Each half of a field robot's roof is a support for a flexible solar panel, 596 x 1,104 mm and 1.7 kg, which is glued on top and runs cooler if air reaches its back; a junction box of 60 x 40 mm hangs from the panel's middle. From the centre of the half roof, M4 threads in the frame lie 565 mm to front and rear, at 284.5 inboard and 0.5 and 250.5 outboard, and on the outer side at 288.5, 205 mm to front and rear. The inner edge has no rail, only one rubber rest 267 mm forward of the middle and 284.5 mm inboard. A rail 20 mm wide, without threads for the roof, also runs under the sheet from front to rear, 88.5 mm outboard. Between the inner edge and that rail the hoe's column travels sideways, 12 mm below the sheet and 314 to 354 mm forward of the middle. Leads up to 6 mm thick cross its way in that gap, within 20 mm of the half roof's centre line. The roof meets wind and rain; 40 are needed a year, for left and right.

The panel needs a flat bed that weighs little. I take 1.2 mm 5052 sheet, 600 x 1,153 mm, and cut eight windows of 90 x 400 mm in it. They let air to the panel's back and save 0.9 kg, leaving 1.3 kg. Webs of 30 mm and a band of 70 mm across the middle remain between them for the glue, and an opening of 66 x 46 mm in the middle clears the junction box.

The eight screw holes are placed so that the sheet fits the other side when turned by half a turn. One part serves both.

The sheet stays flat, without a rib on its inner edge, so it needs no bending. The price is movement: away from the rest I estimate 8 to 24 mm in a gust, still to be tested. The upper figure is twice the gap over the hoe's column, and where the leads cross, as little as 6 mm of that gap is free, less than even the lower figure. The column passes close to the rest, where the sheet moves less, but the leads lie over 260 mm from it. The test must show that the sheet stays clear of the column along its whole way and presses no lead onto it. If it doesn't, a second rest must stand in line with the first, under the web 120 mm inboard, and the test be repeated. The sheet is laser-cut, its edges are brushed, and it is powder-coated.

The model, in FreeCAD:

```python
"""Roof sheet."""

import FreeCAD as App
import Part
from FreeCAD import Vector

HALF = 783  # half the frame's width
LENGTH = 1150
RAIL = 20
X_OUT = HALF - RAIL / 2
SKIN_T = 1.5
ROOF_W, ROOF_T = 600, 1.2
EDGE_BREAK = 0.3  # on the cut edges of pieces that are too large for the tumbler
ROOF_X = HALF + SKIN_T - ROOF_W / 2
ROOF_SCREW_X, ROOF_SCREW_Y = (200, 485, 735), (370, 780)
PANEL_BOX, ROOF_WINDOW = (60, 40, 14), (90, 400)
CLEAR = {2.5: 2.9, 3: 3.4, 4: 4.5, 5: 5.5, 6: 6.6}
SIDES = (-1, 1)
ROOF_EDGE_SCREWS = [(X_OUT - ROOF_X, y - LENGTH / 2) for y in ROOF_SCREW_Y]
ROOF_SCREWS = ROOF_EDGE_SCREWS + [(x - ROOF_X, s * (LENGTH - RAIL) / 2) for x in ROOF_SCREW_X for s in SIDES]


def make_rounded_plate(width, length, radius, x=0, y=0):
    plate = Part.makeBox(width, length, ROOF_T, Vector(x - width / 2, y - length / 2, 0))
    return plate.makeFillet(radius, [e for e in plate.Edges if e.BoundBox.ZLength > ROOF_T / 2])


def make_roof_blank():
    blank = make_rounded_plate(ROOF_W, LENGTH + 2 * SKIN_T, 3)
    openings = [make_rounded_plate(PANEL_BOX[0] + 6, PANEL_BOX[1] + 6, 4)]  # for the panel's junction box
    for i in (-1.5, -0.5, 0.5, 1.5):  # let air to the panel's back
        for j in (-0.5, 0.5):
            x, y = i * (ROOF_WINDOW[0] + 30), j * (ROOF_WINDOW[1] + 70)
            openings.append(make_rounded_plate(*ROOF_WINDOW, 20, x, y))
    for x, y in ROOF_SCREWS:
        openings.append(Part.makeCylinder(CLEAR[4] / 2, ROOF_T, Vector(x, y, 0)))
    return blank.cut(openings).Solids[0]


sheet = make_roof_blank()

# the rims of the outline and the windows; a screw hole's rim is a closed edge with one vertex
rims = [
    e for e in sheet.Edges
    if len(e.Vertexes) == 2 and abs(e.Vertexes[0].Z - e.Vertexes[1].Z) < 0.01
]

result = sheet.makeChamfer(EDGE_BREAK, rims)
Part.show(result)
```
